Two small driven wheels pull a 500 g robot vacuum cleaner. This part joins a soft tyre to the axle. Distances in mm along the axle from its middle.

- Axle: 2.5 diameter up to a shoulder at 7.2, then 2 diameter and knurled, ending at 12 with a 0.25 chamfer.
- Turret housing: its side lies at 7.0 and doesn't turn.
- Tyre: thermoplastic elastomer, 16 outside, 4.4 wide, bore 5.5 when free, to sit from 8 to 12.4. It is stretched on from outside and must not creep inward against the housing.
- Wheel load about 1 N; up to 27 mN m if one wheel jams alone.
- Household floors, sometimes damp.
- 400,000 a year.

The hub has to grip on both sides: steel inside and soft tyre outside. Its body is 6 mm across, so the 5.5 mm tyre stretches by about 9% and holds by its own tension. A slight taper and a chamfered outer end let the tyre slide on. An 8 mm flange, 0.8 mm thick, stops it at the right place.

The flange rests on the axle's shoulder, which leaves a nominal 0.2 mm to the housing. The 1.94 mm bore is pressed over the knurl for 4.8 mm. In a jam it carries 27 / 1 = 27 N round the shaft, so the knurl must bite; friction alone isn't trusted.

Acetal takes up very little water, so the fit changes little on damp floors. It is moulded in a plain two-part tool and fed at the flange, where the gate mark can't lift the tyre.

CAD program (FreeCAD, mm):

```python
"""Wheel hub. z = 0 is the flange's outer face, where the tyre stops, 8 mm from the axle's middle; +z points outward."""

import math
import FreeCAD as App
import Part
from FreeCAD import Vector

PRESS_D = 1.94
TYRE_W = 4.4
HUB_D = 6
HUB_FLANGE = 0.8


def posts(spots, d, wide, narrow, draft):
    """Round posts or holes: d across at the height `narrow`, and wider by the draft at the height `wide`."""
    length = abs(narrow - wide)
    way = Vector(0, 0, narrow - wide)
    if not draft:
        return [Part.makeCylinder(d / 2, length, Vector(x, y, wide), way) for x, y in spots]
    wide_r = d / 2 + length * math.tan(math.radians(draft))
    return [Part.makeCone(wide_r, d / 2, length, Vector(x, y, wide), way) for x, y in spots]


def lead_ins(spots, d, z, way, size=0.3):
    """Chamfers the mouths of holes that run up (way 1) or down (way -1) from the height z."""
    return posts(spots, d - 0.2, z, z + way * (size + 0.1), 45)


def turned(corners):
    """Revolves a section of (r, z) points about an upright axis."""
    points = [Vector(r, 0, z) for r, z in corners]
    section = Part.Face(Part.makePolygon(points + points[:1]))
    return section.revolve(Vector(0, 0, 0), Vector(0, 0, 1), 360)


def seated_bore(seat, end, d=PRESS_D):
    """A press seat that stops on a shaft's shoulder: the lead-in at that face is small, and the shaft's point does the rest."""
    return posts([(0, 0)], d, seat, end, 0) + lead_ins([(0, 0)], d, seat, 1 if end > seat else -1, 0.08)


hub = turned([(0, -HUB_FLANGE), (4, -HUB_FLANGE), (4, 0), (HUB_D / 2 + 0.04, 0), (HUB_D / 2, TYRE_W - 0.3), (HUB_D / 2 - 0.4, TYRE_W + 0.1), (0, TYRE_W + 0.1)])
for tool in seated_bore(-HUB_FLANGE, TYRE_W + 0.1):
    hub = hub.cut(tool)

result = hub.removeSplitter()
Part.show(result)
```
